We need the middle housing of a small servo motor, 5,000 a year. It holds the stator, carries about 50 W of heat away and keeps the two end shields in line.

Measure from the front joint face, on the axis. The rear joint face lies at 108, within 0.05. The front shield's spigot is 48.96 across, the rear one's 49.96; both reach 6.3 in and carry a 1.5 O-ring. The stator, 50.05 across, is wetted with high-temperature retaining compound, is shrunk in from the rear and must stop at 20; it ends at 88. A 2 mm dowel at 84, from below, must stand 0.7 into its notch.

Four M3 tie screws run the whole length at (±24.7, ±14.25). Four M5 socket heads, 8.5 across, lie against the front shield at (±22.3, ±22.3) and must stay reachable. Peak torque is 2.8 Nm. Dust and splashed water reach the outside. The width may be 65 at most.

The section is the same over all 108 mm, so I extrude it in 6063-T6, which conducts heat well, and cut only what must fit.

- Outline: 58 square, which leaves 4 mm of wall at the flats. Hollows of R4.75 in the corners give the M5 heads 0.5 all round and leave 1.7 of wall over the stator.
- Tie screws: 3.6 ports come with the profile. Drilling them would mean holes thirty diameters deep. They stand 1.7 clear of the bore.
- Bore: 50 from the rear to station 20, then 49. The 0.5 step stops the stator, and one chucking from the rear cuts both. At 180 °C the bore grows by 0.18, so the 50.05 stack slides in. The shrink alone won't hold it hot: with body and stack 90 °C warmer than the room, aluminium has outgrown steel by the whole 0.05. The retaining compound then carries the torque; 2.8 Nm puts only about 0.01 N/mm² on it.
- O-rings: each mouth opens by 0.4 over 1 mm, so the cord is not cut.
- Dowel: a 1.98 hole through the lower wall grips the 2 mm pin.

Paint covers the outside.

CAD program (build123d, mm):

```python
"""Body. z = 0 is the front joint face, z runs to the rear and y is up.

The STACK stations and PIN_Z count from the front shield's mounting face, FLANGE_T ahead of z = 0.
"""

from math import cos, radians, sin
from build123d import *

FRAME = 58
FLAT = 35                       # width of the four flat sides
FLUTE_R = 4.75                  # the flutes clear the heads of the mounting screws
EDGE_R = 1
TIE_PCD, TIE_ANGLE = 57, 30
TIE_X, TIE_Y = TIE_PCD / 2 * cos(radians(TIE_ANGLE)), TIE_PCD / 2 * sin(radians(TIE_ANGLE))
QUADRANTS = ((1, 1), (-1, 1), (-1, -1), (1, -1))
TIE_POINTS = [(x * TIE_X, y * TIE_Y) for x, y in QUADRANTS]
FLANGE_T = 12
BODY_L = 108
FRONT_BORE, STATOR_D = 49, 50
PORT_D = 3.6                    # extruded ports for the tie screws
PIN_D = 2
PIN_L = 4
PIN_HOLE = PIN_D - 0.02
SHEET_T, SHEETS = 0.5, 136      # a sheet more or less holds the stack's length within 0.25
STACK_L = SHEETS * SHEET_T
STACK_MIDDLE = FLANGE_T + BODY_L / 2
STACK_Z, STACK_END = STACK_MIDDLE - STACK_L / 2, STACK_MIDDLE + STACK_L / 2
PIN_Z = STACK_END - 4


def half_section(points, rounded=(), radius=1):
    """A sketch of (radius, z) points to revolve about Z; the points listed in rounded are filleted."""
    with BuildSketch(Plane.XZ) as section:
        with BuildLine():
            Polyline(*points, close=True)
        make_face()
        if rounded:
            fillet([v for v in section.vertices() if any(abs(v.X - points[i][0]) + abs(v.Y - points[i][1]) < 1e-6 for i in rounded)], radius)
    return section.sketch


def outline(corners):
    """A sketch through (x, y, corner radius) points."""
    with BuildSketch() as shape:
        with BuildLine():
            Polyline(*[c[:2] for c in corners], close=True)
        make_face()
        for radius in {c[2] for c in corners} - {0}:
            fillet([v for v in shape.vertices() if any(c[2] == radius and abs(v.X - c[0]) + abs(v.Y - c[1]) < 1e-6 for c in corners)], radius)
    return shape.sketch


def fluted_corners(inset=0):
    """The frame's outline: a square with four fluted corners."""
    a, b = FRAME / 2 - inset, FLAT / 2 - inset
    corners = [(a, b, EDGE_R), (b, b, FLUTE_R + inset), (b, a, EDGE_R)]
    for _ in range(9):
        x, y, r = corners[-3]
        corners.append((-y, x, r))
    return corners


BODY_SHOULDER = STACK_Z - FLANGE_T
O_LEAD = (0.4, 1)               # a shallow lead-in for the O-rings: radial, axial
BODY_BORE = [(STATOR_D / 2 + O_LEAD[0], BODY_L), (STATOR_D / 2, BODY_L - O_LEAD[1]), (STATOR_D / 2, BODY_SHOULDER),
             (FRONT_BORE / 2, BODY_SHOULDER), (FRONT_BORE / 2, O_LEAD[1]), (FRONT_BORE / 2 + O_LEAD[0], 0)]
PIN_MOUTH = (0, -FRAME / 2, PIN_Z - FLANGE_T)

with BuildPart() as body:
    with BuildSketch():
        add(outline(fluted_corners()))
        with Locations(*TIE_POINTS):
            Circle(PORT_D / 2, mode=Mode.SUBTRACT)
    extrude(amount=BODY_L)
    revolve(half_section([(0, BODY_L), *BODY_BORE, (0, 0)]), Axis.Z, mode=Mode.SUBTRACT)
    with Locations(Plane(PIN_MOUTH, z_dir=(0, -1, 0))):
        Hole(PIN_HOLE / 2, depth=PIN_L + 1)

result = body.part
```
